- Job: the frame on top of a welded flameproof box, to which the lid is screwed. Datum: centre of the joint face; y points to the tail.
- Walls weld underneath. Outer faces: x = ±197, y = ±377.5 mm.
- Lid: rim 13 mm thick, 38 screws M12 × 30, class 10.9, at 50 kN each. Thirteen stand at x = ±210 and six at y = ±390.5, all 58 apart and centred.
- Lid seal: centreline 397 × 758, groove 4 wide. A raised middle of 341 × 702 drops in 2 mm.
- Lifting lugs, 110 × 9.5, weld on at x = ±228, y = −222.5 and 217.5, flush with the joint. An antenna lug meets y = 408.5 at x = 163; two ribs weld under the tail edge at x = ±112.
- Load: 12 bar inside. The flat joint inside the seal must be 25 mm wide.
- Outdoors; 60 a year.

The seal and the 25 mm joint set the inner edge. An opening of 342 × 703 would leave 57 mm of width; less 31.5 to the groove's inner side and a 0.5 chamfer, exactly 25 would remain, but only with the lid centred. Its raised middle has 0.5 mm of play on each side, so with the lid hard over the joint would be 24.5 mm wide, 0.5 too narrow, before any error of the laser. So the opening is 338 × 699, which leaves 59 mm of width: 26.5 of joint remains with the lid hard over, 1.5 of it for errors of cutting and welding. The lid's raised middle of 341 × 702 can't enter this opening, so I ask the lid's designer to shrink it to 337 × 698, which keeps the play.

Two things that are fitted through the opening need a new way in, which I ask of whoever plans the assembly. The wheel drives must come down 20 mm inward of their seats, not 18. The plate with the servo drivers, 102 mm deep, finds only 101 between the rear motors' gearboxes and the tail edge. It must slide 8 mm back under this edge while it is level with the motors' round ends, where 105 is free, before it goes lower.

The pressure lifts the lid with 397 × 758 × 1.2 = 361 kN, or 9.5 kN a screw on average. The lid spans its short way, so a screw midway along the sides takes more: 58 × 397 / 2 × 1.2 = 13.8 kN. Each screw stands 13 mm outside the wall, so this bends the flange by 13,800 × 13 / (58 × 16.5² / 6) = 68 N/mm² before prying. Prying and the corners add to that, so I take S355 and leave the proof to the pressure test.

The ring is laser-cut from 19 mm plate. Welding will pull it out of flat, so it is milled to 16.5 mm only after the box is welded and stress-relieved. That still gives M12 threads 16.5 mm of length, tapped right through, outside the walls and the seal.

CAD program (CadQuery, mm):

```python
"""Hull flange. z = 0 is its underside, to which the walls are welded; the joint face lies at z = 16.5."""

import cadquery as cq

EDGE = 0.5
HULL_FRONT = -375
HULL_REAR = 380
FLANGE_T = 16.5
DECK_W, DECK_L, DECK_ROUND, FLANGE_W, OPENING_ROUND = 456, HULL_REAR - HULL_FRONT + 62, 24, 59, 10  # so wide that 25 of joint remains inside the seal with the lid hard over
LID_BOLT, LID_BOLT_IN, LID_BOLT_PITCH, SIDE_BOLTS, END_BOLTS = 12, 18, 58, 13, 6  # as near the wall as its seam allows, against prying
LID_BOLTS = ([(s * (DECK_W / 2 - LID_BOLT_IN), LID_BOLT_PITCH * (k - (SIDE_BOLTS - 1) / 2)) for s in (-1, 1) for k in range(SIDE_BOLTS)]
             + [(LID_BOLT_PITCH * (k - (END_BOLTS - 1) / 2), s * (DECK_L / 2 - LID_BOLT_IN)) for s in (-1, 1) for k in range(END_BOLTS)])

hull_opening = (
    cq.Workplane("XY")
    .rect(DECK_W - 2 * FLANGE_W, DECK_L - 2 * FLANGE_W)
    .extrude(FLANGE_T)
    .edges("|Z")
    .fillet(OPENING_ROUND)
)

result = (
    cq.Workplane("XY")
    .rect(DECK_W, DECK_L)
    .extrude(FLANGE_T)
    .edges("|Z")
    .fillet(DECK_ROUND)
    .cut(hull_opening)
    .faces("|Z")
    .edges()
    .chamfer(EDGE)
    .faces(">Z")
    .workplane(origin=(0, 0, FLANGE_T))
    .pushPoints(LID_BOLTS)
    .hole(LID_BOLT)
)
```
